This fixed axle carries a motor wheel from one side. Heights run from the tyre's middle plane toward the robot: a 25 mm bearing sits at -28.5 to -13.5 against a 0.5 mm shim, a stator carrier with 32 mm bore and 8x7x18 key on top at -12 to +8, a 35 mm bearing at +23 to +37, a 35 mm lip seal at +39.5 to +46.5, and a washer at +49 to +59, its 24.2 mm bore chamfered by 2 mm, behind which a 24 mm high M24x1.5 nut clamps a plate with upright flats 21 mm apart, ending at +71 to +82. Cables of 6.2 and 5 mm enter from behind the nut, cores leave at +8 to +23, and four reach a sensor holder (7 mm pilot, two M2 screws 14 mm apart) at -31; the tread, at 199 mm radius, brings 1,962 N up and 981 N sideways, the motor 51 N m, the nut 62.5 kN, in mud; 3,000 yearly.

Bending governs: 1,962 N x 49 mm + 981 N x 199 mm = 291 N m at the shoulder. In a 24 mm stub with a 14 mm bore that is 242 MPa if the nut works loose, so the shaft is turned from tempered 42CrMo4, with a 2 mm fillet at the stub's root. With the nut tight, the shoulder stays shut to about 450 N m.

The bore takes both cables side by side, 11.2 mm together. An 8 x 12 mm window through the 39.6 mm collar lets the cores out. Window and flats lie in the neutral plane, where they cost least strength. A 4 mm groove leads the sensor wires under carrier and smaller bearing.

The carrier's seat is 32.05 mm, for a press fit. The bearing journals are 0.01 mm under size, because the load stands still on the inner rings and they may slide. The seal's land is hardened and ground, and 34.95 mm across, so that the bearing passes it freely.

The part in CadQuery (millimetres):

```python
"""Shaft. z runs from the tyre's middle plane toward the robot, and -y is up."""

from math import radians, tan
import cadquery as cq

LEAD_IN = 0.5
BIG_BEARING, BIG_BEARING_Z = (35, 62, 14), 23
SMALL_BEARING, SMALL_BEARING_Z = (25, 52, 15), 13.5
JOURNAL_PLAY = 0.01
SHIM, END_FLOAT = (25.1, 32, 0.5), 0.05  # the shim is picked in steps of 0.05 to leave this float
BIG_POCKET_Z = BIG_BEARING_Z + BIG_BEARING[2]
SHIM_Z = SMALL_BEARING_Z - END_FLOAT - SHIM[2]
SHAFT_INNER_Z, COLLAR_Z, MOUNT_Z, SHAFT_END_Z = -31, 8, 49, 109
CARRIER_BORE, CARRIER_PRESS, COLLAR_D, SEAL_LAND_D = 32, 0.05, 39.6, 34.95
THREAD_D = 24
NECK_FILLET = 2
FLATS, FLATS_Z, FLATS_RUN_OUT = 21, 58, 3
CABLE_BORE, CABLE_BORE_Z = 14, 12
WINDOW_W, WINDOW_L, WINDOW_Z = 8, 12, 15.5
BEVEL_D, BEVEL_NECK, BEVEL_X, BEVEL_Z = 7.5, 3, 5.9, 19.8
GROOVE_W, GROOVE_FLOOR = 4, 6
KEY_W = 8
KEY_H = 7
KEY_L = 18
KEY_Z = -2
KEY_SEAT = 4
PILOT_D, PILOT_DEPTH = 7, 2
DISC_SCREW_R = 7
DISC_SCREW_D = 2
DISC_SCREW_PITCH = 0.4
DISC_TAP_DEPTH = 5
DISC_TAP_HOLE_DEPTH = 6.5


def lean(depth, angle):
    return depth * tan(radians(angle))


def turned(corners):
    """An outline of (radius, height) corners, revolved about z."""
    return cq.Workplane("XZ").polyline(corners).close().revolve(360, (0, 0), (0, 1))


def tapped(d, pitch, thread, depth):
    """A blind tapped hole that runs down from z = 0."""
    core = (d - pitch) / 2
    return turned([(0, 0), (d / 2, 0), (d / 2, -thread), (core, -thread), (core, -depth), (0, -depth - lean(core, 31))])


def shaft_ends():
    """The shaft's outline from each end to the collar."""
    small, seat, big = (d / 2 for d in (SMALL_BEARING[0] - JOURNAL_PLAY, CARRIER_BORE + CARRIER_PRESS, BIG_BEARING[0] - JOURNAL_PLAY))
    land, collar, thread = SEAL_LAND_D / 2, COLLAR_D / 2, THREAD_D / 2
    inner = [(small - LEAD_IN, SHAFT_INNER_Z), (small, SHAFT_INNER_Z + 2 * LEAD_IN), (small, -SHIM_Z), (seat - LEAD_IN, -SHIM_Z),
             (seat, LEAD_IN - SHIM_Z), (seat, COLLAR_Z), (collar - LEAD_IN, COLLAR_Z), (collar, COLLAR_Z + LEAD_IN)]
    outer = [(thread - 1, SHAFT_END_Z), (thread, SHAFT_END_Z - 1), (thread, MOUNT_Z), (land - LEAD_IN, MOUNT_Z),
             (land, MOUNT_Z - 3 * LEAD_IN), (land, BIG_POCKET_Z + LEAD_IN), (big, BIG_POCKET_Z), (big, BIG_BEARING_Z),
             (collar - LEAD_IN / 2, BIG_BEARING_Z), (collar, BIG_BEARING_Z - LEAD_IN / 2)]
    return inner, outer


inner, outer = shaft_ends()
bore = CABLE_BORE / 2
neck = THREAD_D / 2 + 1
shaft = (
    turned([(0, SHAFT_INNER_Z), *inner, *reversed(outer), (bore + LEAD_IN, SHAFT_END_Z), (bore, SHAFT_END_Z - LEAD_IN),
            (bore, CABLE_BORE_Z), (0, CABLE_BORE_Z - lean(bore, 20))])
    .edges(cq.selectors.BoxSelector((-neck, -neck, MOUNT_Z - 1), (neck, neck, MOUNT_Z + 1), boundingbox=True))
    .fillet(NECK_FILLET)
)
pilot = cq.Workplane("XY", origin=(0, 0, SHAFT_INNER_Z)).circle(PILOT_D / 2).extrude(PILOT_DEPTH)
shaft = shaft.cut(pilot)

# two flats key it to the chassis; they lie in the neutral plane and run out short of the fillet
flat = cq.Sketch().rect(THREAD_D, SHAFT_END_Z).vertices().fillet(FLATS_RUN_OUT)
flats = (
    cq.Workplane("XZ", origin=(0, 0, FLATS_Z - FLATS_RUN_OUT + SHAFT_END_Z / 2))
    .rarray(FLATS + THREAD_D, 1, 2, 1)
    .placeSketch(flat)
    .extrude(THREAD_D, both=True)
)
shaft = shaft.cut(flats)

# the window lies in the neutral plane: phases leave at +x, signals at -x
window = cq.Workplane("YZ", origin=(0, 0, WINDOW_Z)).slot2D(WINDOW_L, WINDOW_W, 90).extrude(COLLAR_D, both=True)
shaft = shaft.cut(window)

# its inner edges, round which the sleeved cores turn, are bevelled by 1 mm
for side in (1, -1):
    bevel = cq.Solid.makeCone(BEVEL_D / 2, BEVEL_NECK / 2, (BEVEL_D - BEVEL_NECK) / 2,
                              cq.Vector(side * BEVEL_X, 0, BEVEL_Z), cq.Vector(side, 0, 0))
    shaft = shaft.cut(cq.Workplane(obj=bevel))

# the encoder's wires pass under carrier and bearing
groove = (
    cq.Workplane("XY", origin=(-GROOVE_FLOOR - COLLAR_D, 0, SHAFT_INNER_Z))
    .box(COLLAR_D, GROOVE_W, WINDOW_Z - SHAFT_INNER_Z, centered=(False, True, False))
)
shaft = shaft.cut(groove)

key = cq.Workplane("XZ", origin=(0, KEY_SEAT - CARRIER_BORE / 2, KEY_Z)).slot2D(KEY_L, KEY_W, 90).extrude(KEY_H)
shaft = shaft.cut(key)

hole = tapped(DISC_SCREW_D, DISC_SCREW_PITCH, DISC_TAP_DEPTH, DISC_TAP_HOLE_DEPTH).rotate((0, 0, 0), (1, 0, 0), 180)
for y in (DISC_SCREW_R, -DISC_SCREW_R):
    shaft = shaft.cut(hole.translate((0, y, SHAFT_INNER_Z)))

result = shaft
```
